Cables run through the middle of a hollow robot joint. Your part guards them from the rotor shaft, which spins round them at 1,500 rpm in a bore of 19.5 mm, and it turns with the slow output.

Lengths are from the output flange's front face. The flange grips the part in a 17 mm bore, 6 mm long. A lip seal for an 18 mm shaft runs on it from 8 to 12 and keeps the gear's grease in. A 17 x 26 x 5 bearing steadies it from 104 to 109. Behind that an encoder carrier slides on, 17 mm bore, and is locked by one cone-pointed M2.5 screw at 111.5; the carrier's inner step is at 113.25. The cables are threaded with their plugs on, so give them the widest way you can. 180 a year.

The seal lip needs a hard, smooth track, and the cables need room inside 17 mm fits. Steel allows both with a thin wall. I turn the tube from 16MnCr5, case-harden the track under the lip and grind it.

The bore is 14 mm, which leaves 1.5 mm of wall at the bearing. The front end is 17.03 mm for a press fit, and the step behind it stops against the flange. The middle is 18 mm for the seal, 0.75 mm clear of the shaft all round. At the rear a short taper drops to 16.99 mm, so the seal's lip climbs on without damage and bearing and carrier slide over. A 1.6 mm cross hole takes the screw's cone, which fixes the carrier both along and round the tube. The end stops at 113.1 mm, and its edges are broken for the cables.

The model, in build123d:

```python
"""Large wire tube."""

import math
from dataclasses import dataclass
from build123d import *

@dataclass(frozen=True)
class WaveSpring:
    """A stock wave spring of flat wire, which gives newtons at its fitted height."""

    bore: float
    outside: float
    fitted: float
    free: float
    newtons: float
    turns: int


class Large:
    """Joint module of base, shoulder and elbow. z runs from the seam, which is the output flange's front face, to the cap, and x to the side port."""

    name = "Large"
    r, wall, face_z = 58, 4, 2
    port_z, port_x, port_r, port_core_r, blend = 66, 69.85, 56.8, 46.5, 4
    neck_r, band_w, band_t, seam_z = 56.3, 11, 1.5, -5.2  # the band covers the radial screws
    spigot_r, spigot_l, spigot_bore_r, seam_m, seam_l, seam_n = 51, 10, 42.5, 4, 12, 8
    flange_r, web_t, seam_pin_l = 54.8, 6, 10
    window = (44, 50, 81)  # cable way from port to barrel: wide, high, middle
    rim_z, rim_slope, cap_z, cap_slope, cap_edge, cap_wall = 114, 15, 134.5, 5, 10, 2.5
    post_at, post_r, cap_m, cap_l, well_floor = 50.5, 3.8, 3, 12, 6
    # strain wave gear unit, size 25
    gear_r, gear_z, gear_grip, gear_bolt_r, gear_m, gear_l = 55, 40, 17, 51, 4, 25
    gear_n, gear_start, out_n = 12, 0, 16
    spline_r, race_r, cup_r, out_bolt_r, out_l, wave_r = 42.5, 45, 31.5, 38.5, 12, 11.5
    shaft_seal, tube_seal, seal_z = (24, 32, 4), (18, 24, 4), 36.5  # lip seals: bore, outside, wide
    brim_ring, face_ring, seam_ring = (92, 1.5), (66, 1.5), (107, 1.5)  # O-rings: bore, cord
    floor_z, ledge_z, sleeve_z, sleeve_r = 45, 50, 80, 42
    stator_r, stator_bore_r, stack, winding = 38, 23.5, (53, 73), 4
    rotor_bore_r, rotor_z = 15, (52, 74)
    bearing, front_z, rear_z = (25, 37, 7), 42, 76  # 6805
    rotor_spring = WaveSpring(30.5, 36.5, 2, 3.2, 100, 1)
    plate_r, plate_t, plate_bolt_r, plate_m, plate_l = 46, 6.5, 42.3, 3, 12
    shaft_bore_r, shaft_end_z, star_seat_r, star_z, star_t, star_r = 9.75, 103, 11.5, 89.5, 2, 24
    star_hub_r, star_undercut, pin_stroke, thrust_t, flats = 20, 15, 4, 2, 21.4
    lining, shim_t = (32, 40, 0.5), 0.5  # bore, outside, thick
    # On the linings' inner edge the star slips at 2 faces x 0.35 x 160 N x 16 mm = 1.8 Nm. Shims of 0.1 to 1 (145 to 178 N) set each brake to 1.7 to 1.9 Nm for any friction from 0.3 to 0.4.
    # Weight and payload ask 1 Nm of the shoulder's. Bedded in it slips at 2.15 Nm at most, which is 217 of the gear's momentary 284 Nm
    star_spring = WaveSpring(27, 35, 4, 8.4, 160, 3)
    hub_r, disc_r, set_m, set_l, set_hole = 15, 28.5, 2.5, 6, 1.6
    tube_bearing, tube_bearing_z, tube_bore_r = (17, 26, 5), 104, 7  # 6803
    unit_h, unit_m, unit_l, unit_holes = 10, 2.5, 6, (40, 9.5)
    solenoid, lead_r, lead_d = (28, 52, 12), 32, 4.5
    pillar_r, pillar_m, pillar_l, board_r = 40.5, 3, 30, 45
    # All sockets lie flat on top of the board, under 10 to 18 of room. Pairs: the wire tube's side, the port's side
    core_d, core_h, core_pitch, riser_r = 2.2, 2.6, 5, 49.5  # 1.5 mm2 cores; XT30PW sockets, 5.2 high when mated
    power_x, tie_x, bus_x, bus_y, wrist_outlet = (-28, 30.5), (-11.5, 42), (-16.5, 38), -9, (-28, 13)
    motor_r, phase_d, phase_pitch, socket_r = 41, 1.4, 4, 42.5  # two 0.5 mm2 cores a phase
    rated, peak = 108, 150  # 1.5 Nm x 101 x 0.72 of efficiency; the peak is the controller's limit


SET_ANGLE = 180
RING_T = 1
RING_GAP = 1.4
PRESS = 0.015
K5 = 0.005
PITCH = {2: 0.4, 2.5: 0.45, 3: 0.5, 4: 0.7, 5: 0.8, 6: 1, 8: 1.25, 12: 1.75}
SINK, SUNK = 2.24, 0.2  # a countersunk head's width over its thread, and how far it lies under the face


def tan(degrees):
    return math.tan(math.radians(degrees))


def radially(r, angles, z):
    """Places round a barrel, their z pointing outward."""
    return [Rot(0, 0, a) * Pos(r, 0, z) * Rot(0, 90, 0) for a in angles]


def outline(*points, on=Plane.XZ):
    """A closed sketch through points. A third number breaks that corner: a chamfer, or a radius if negative."""
    with BuildSketch(on) as sketch:
        with BuildLine():
            Polyline(*[p[:2] for p in points], close=True)
        make_face()
        for u, v, size in (p for p in points if len(p) == 3):
            corner = sketch.vertices().sort_by_distance((u, v, 0))[0]
            chamfer(corner, size) if size > 0 else fillet(corner, -size)
    return sketch.sketch


@dataclass
class Holes:
    """Like holes. Each place is a mouth, with z out of the hole. kind: drill, tap or ream; bore: a counterbore's width and depth."""

    places: list
    d: float
    depth: float
    kind: str = "drill"
    blind: bool = False
    sunk: float = 0  # thread size of a countersunk screw
    bore: tuple = ()
    fine: float = 0  # pitch, if not coarse
    cone: float = 0  # width of any other countersink
    bottomed: bool = False  # a blind hole that the reamer cuts to a flat end

    @property
    def pitch(self):
        return self.fine or PITCH[self.d]

    @property
    def drill_d(self):
        return round(self.d - {"drill": 0, "ream": 0.2}[self.kind] if self.kind != "tap" else self.d - self.pitch, 2)

    @property
    def drill_depth(self):
        return self.depth + (self.blind and not self.bottomed) * {"drill": 0, "ream": 1, "tap": self.kind == "tap" and 2 * self.pitch}[self.kind]

    @property
    def sink_d(self):
        return round(SINK * self.sunk + 2 * SUNK, 2) if self.sunk else self.cone


def drill(*patterns):
    for h in patterns:
        r, core, above = h.d / 2, h.drill_d / 2, 1.1 if h.sink_d else 0.3
        mouth = [(r, above)]
        if h.sink_d:
            mouth = [(h.sink_d / 2 + above, above), (r, r - h.sink_d / 2)]
        if h.bore:
            mouth = [(h.bore[0] / 2, above), (h.bore[0] / 2, -h.bore[1]), (r, -h.bore[1])]
        end = [(r, -h.depth), (0, -h.depth)]
        if h.blind and not h.bottomed:
            end = [(r, -h.depth), *([(core, -h.depth), (core, -h.drill_depth)] if h.kind != "drill" else []), (0, -h.drill_depth - core * tan(31))]
        tool = revolve(outline((0, above), *mouth, *end), Axis.Z, mode=Mode.PRIVATE)
        with Locations(*h.places):
            add(tool, mode=Mode.SUBTRACT)


def plate_z(j):
    return j.sleeve_z + j.plate_t


def board_z(j):
    return plate_z(j) + j.pillar_l


def ring_z(j):
    return board_z(j) - RING_GAP - RING_T


def tube_end_z(j):
    return ring_z(j) - 1


def carrier_screw(j, r):
    return radially(r, [SET_ANGLE], ring_z(j) - 2.6)


def tube_cross_hole(j):
    r = j.tube_bearing[0] / 2
    return Holes(carrier_screw(j, r), j.set_hole, r - j.tube_bore_r + 0.3)


j = Large

r, shoulder = j.tube_bearing[0] / 2, j.tube_bearing_z - 1
with BuildPart() as piece:
    revolve(outline((j.tube_bore_r, 0, 0.4), (r + PRESS, 0, 0.3), (r + PRESS, j.web_t), (r + 0.5, j.web_t), (r + 0.5, shoulder - 1.5), (r - K5, shoulder),
                    (r - K5, tube_end_z(j), 0.3), (j.tube_bore_r, tube_end_z(j), 0.2)), Axis.Z)
    drill(tube_cross_hole(j))

result = piece.part
```
